A gear motor hangs through a robot's base plate and drives a steering belt. Your part holds it and lets the belt be tensioned.

Datum: the plate's top, on the motor's axis, with X toward the steering axis. The gearbox is 60 mm across and hangs in a 66 mm hole. Its mounting face must lie 20 mm above the plate; it has a 40 mm pilot, 3 mm high, and four M5 threads on a 52 mm circle at 45 degrees. Its pulley starts 25 mm above the plate. Four M5 studs stand in the plate at X ±20, Y ±53 mm.

The motor must shift at least 2 mm either way along X. A jack screw, 6 mm above the plate, pushes the gearbox away from the steering axis against the belt. The belt pulls with up to 700 N, 41 mm above the plate. The motor weighs 1.7 kg. Workshop air, some damp; we build 600 of these a year.

The motor face sits above the plate and the fixings lie either side, which makes a folded hat the natural shape. It is 3 mm S235, laser-cut, bent four times and zinc-plated against damp.

Inside it is 70 mm wide, 5 mm clear of the gearbox on each side. The top's underside is at 20 mm and its upper face at 23 mm, so the pulley clears it by 2 mm. The sheet is as thick as the pilot is high. The pilot hole is 40.3 mm.

The feet have slots 9.5 × 5.5 mm along X, which give the studs 2.25 mm either way. The jack screw takes the belt's pull, but the pull acts 35 mm above it and tips the bracket with 24.5 N m. Over a 64 mm long foot that lifts each of the two far studs with about 225 N. With 15 mm from stud to wall, the foot sees about 70 MPa.

The part in FreeCAD (millimetres):

```python
"""Motor bracket."""

import FreeCAD as App
import Part
from FreeCAD import Vector
from math import cos, radians, sin, tan

CLEAR = {2.5: 2.9, 3: 3.4, 4: 4.5, 5: 5.5, 6: 6.6}  # clearance holes, ISO 273 medium
BASE_Z = 265
BASE_THICK = 8
BASE_TOP = BASE_Z + BASE_THICK
GEARBOX_Z = 293
GEARBOX_PILOT = 40
GEARBOX_SCREW_R = 26
BRACKET_SHEET = 3
BRACKET_LENGTH = 64
BRACKET_INSIDE = 70
BRACKET_WIDTH = 124
BRACKET_SLOT = 9.5
BRACKET_STUDS = [(x, y) for x in (-20, 20) for y in (-53, 53)]


def around(radius, count, start=0):
    return [(radius * cos(radians(start + 360 * k / count)), radius * sin(radians(start + 360 * k / count))) for k in range(count)]


GEARBOX_SCREWS = around(GEARBOX_SCREW_R, 4, 45)


def rounded(corners):
    """A closed face through (point, radius) corners; radius 0 leaves a corner sharp."""
    bends = []
    for k, (p, radius) in enumerate(corners):
        if radius == 0:
            bends.append((p, None, p))
            continue
        back = (corners[k - 1][0] - p).normalize()
        ahead = (corners[(k + 1) % len(corners)][0] - p).normalize()
        half = back.getAngle(ahead) / 2
        reach = radius / tan(half)
        middle = p + (back + ahead).normalize() * (radius / sin(half) - radius)
        bends.append((p + back * reach, middle, p + ahead * reach))
    edges = []
    for k, (start, middle, end) in enumerate(bends):
        edges.append(Part.LineSegment(bends[k - 1][2], start).toShape())
        if middle is not None:
            edges.append(Part.Arc(start, middle, end).toShape())
    return Part.Face(Part.Wire(edges))


def folded(line, thickness, radius):
    """The section of a folded sheet: one face follows the line, and the metal lies to its left."""
    line = [Vector(0, y, z) for y, z in line]
    ways = [(b - a).normalize() for a, b in zip(line, line[1:])]
    lefts = [Vector(0, -w.z, w.y) for w in ways]
    pairs = list(zip([lefts[0], *lefts], [*lefts, lefts[-1]]))
    other = [p + (a + b) * (thickness / (1 + a.dot(b))) for p, (a, b) in zip(line, pairs)]
    radii = [(0, 0)]
    for a, b in pairs[1:-1]:
        outside, inside = radius + thickness, radius
        radii.append((outside, inside) if a.cross(b).x > 0 else (inside, outside))
    radii.append((0, 0))
    near = [(p, r[0]) for p, r in zip(line, radii)]
    far = [(q, r[1]) for q, r in zip(other, radii)]
    return rounded(near + far[::-1])


def slot(x, y, length, width, depth):
    """A slot along x, centred on (x, y), from z = 0 up."""
    r = width / 2
    h = length / 2 - r
    a, b = Vector(x - h, y - r, 0), Vector(x + h, y - r, 0)
    c, d = Vector(x + h, y + r, 0), Vector(x - h, y + r, 0)
    outline = Part.Wire([
        Part.LineSegment(a, b).toShape(),
        Part.Arc(b, Vector(x + h + r, y, 0), c).toShape(),
        Part.LineSegment(c, d).toShape(),
        Part.Arc(d, Vector(x - h - r, y, 0), a).toShape(),
    ])
    return Part.Face(outline).extrude(Vector(0, 0, depth))


height = GEARBOX_Z - BASE_TOP
side = [(BRACKET_INSIDE / 2, height), (BRACKET_INSIDE / 2, 0), (BRACKET_WIDTH / 2, 0)]
section = folded([(-y, z) for y, z in side[::-1]] + side, BRACKET_SHEET, BRACKET_SHEET)
section.translate(Vector(-BRACKET_LENGTH / 2, 0, 0))
bracket = section.extrude(Vector(BRACKET_LENGTH, 0, 0))

depth = height + BRACKET_SHEET
holes = [Part.makeCylinder(GEARBOX_PILOT / 2 + 0.15, depth)]
holes += [Part.makeCylinder(CLEAR[5] / 2, depth, Vector(x, y, 0)) for x, y in GEARBOX_SCREWS]
holes += [slot(x, y, BRACKET_SLOT, CLEAR[5], depth) for x, y in BRACKET_STUDS]  # the slots tension the belt
bracket = bracket.cut(holes)

result = bracket
Part.show(result)
```
